We need the battery cover for the back of a toy drone's controller. Children must not get it open without a tool, and its screw must stay with it when undone, against a 20 N pull.

Take the middle of the opening's lower edge as datum, y toward the screw, z inward from the case's outer face. The opening is 56.5 mm wide and 40.5 mm high, with a ledge at z = 1.6. A round-ended bay, 10.5 mm wide, runs on to y = 49.5. At x = ±14 are two pockets, 8.8 wide, up to z = 4: 5 long in the ledge, and 2 behind the edge from z = 2. At y = 44.25 the case has a 7.5 mm recess down to z = 3.4, then a 2.5 mm hole that leads to a brass M2 insert from z = 9.6.

The screw is a bought M2 x 12: head 4 x 1.6 mm, neck 1.4 mm, thread on the last 5 mm. The maker's large tools have no slides. Quantity: 200,000 a year.

A flat ABS moulding, 1.6 mm thick, fills the opening flush with 0.25 mm of play all round. Two hooks, 8 mm wide and 1.5 mm thick, reach 1.35 mm behind the case's wall. Their overhang lies wholly beyond the door's edge, so a stepped parting line frees them without a slide.

At the other end a cup 2 mm deep sinks the screw's 1.6 mm head below the surface. The hole in its floor is 1.7 mm: the 1.4 mm neck runs free in it, but the 2 mm thread is caught by 0.15 mm all round. The screw is driven through once and forms its own way.

The cup ends at z = 3.4, which leaves 6.2 mm before the insert. The 5 mm of thread can therefore lie free there while the door is lifted off. That 0.15 mm is a thin hold, so the 20 N pull has to be tested.

CAD program (CadQuery, mm):

```python
"""Battery door. The brief's datum lies at x = 0, y = -22.25, z = -22 here."""

from math import radians, tan
import cadquery as cq

WALL = 2
INNER_DRAFT = 0.7
BACK = 22
WELL_D = 4.8
DOOR_L = 56
DOOR_EDGES = (-22, 18)
DOOR_T = 1.6
DOOR_SCREW = (0, 22)
CUP_DEPTH = 2
KEEPER_D = 1.7
HOOK_X, HOOK_W, HOOK_T, HOOK_REACH = 14, 8, 1.5, 1.6
HOOK_Z = WALL - BACK + 0.2
LEDGE_Z = DOOR_T - BACK


def post(d, z0, z1, taper=INNER_DRAFT):
    """A drafted round post or core pin: d across at z0, growing toward z1."""
    wide = d / 2 + abs(z1 - z0) * tan(radians(taper))
    cone = cq.Solid.makeCone(
        d / 2, wide, abs(z1 - z0), cq.Vector(0, 0, z0), cq.Vector(0, 0, z1 - z0)
    )
    return cq.Workplane(obj=cone)


door = (
    cq.Workplane("XY", origin=(0, sum(DOOR_EDGES) / 2, -BACK))
    .box(DOOR_L, DOOR_EDGES[1] - DOOR_EDGES[0], DOOR_T, centered=(True, True, False))
    .edges("|Z")
    .fillet(3)
)
tab = (
    cq.Workplane("XY", origin=(0, DOOR_SCREW[1] - 5, -BACK))
    .slot2D(20, 10, 90)
    .extrude(DOOR_T)
)
screw = (*DOOR_SCREW, 0)
door = (
    door.union(tab)
    .union(post(WELL_D + 2.3, LEDGE_Z + CUP_DEPTH - 0.2, LEDGE_Z).translate(screw))
    .cut(post(WELL_D, CUP_DEPTH - BACK, -BACK).translate(screw))
    .cut(post(KEEPER_D, CUP_DEPTH - BACK, LEDGE_Z + CUP_DEPTH).translate(screw))
)

edge, top = DOOR_EDGES[0], HOOK_Z + HOOK_T
for x in (-HOOK_X, HOOK_X):
    hook = (
        cq.Workplane("YZ", origin=(x, 0, 0))
        .polyline([
            (edge, LEDGE_Z),
            (edge + HOOK_T + 0.2, LEDGE_Z),
            (edge + HOOK_T, top),
            (edge - HOOK_REACH, top),
            (edge - HOOK_REACH, HOOK_Z),
            (edge, HOOK_Z),
        ])
        .close()
        .extrude(HOOK_W / 2, both=True)
    )
    door = door.union(hook)

result = door
```
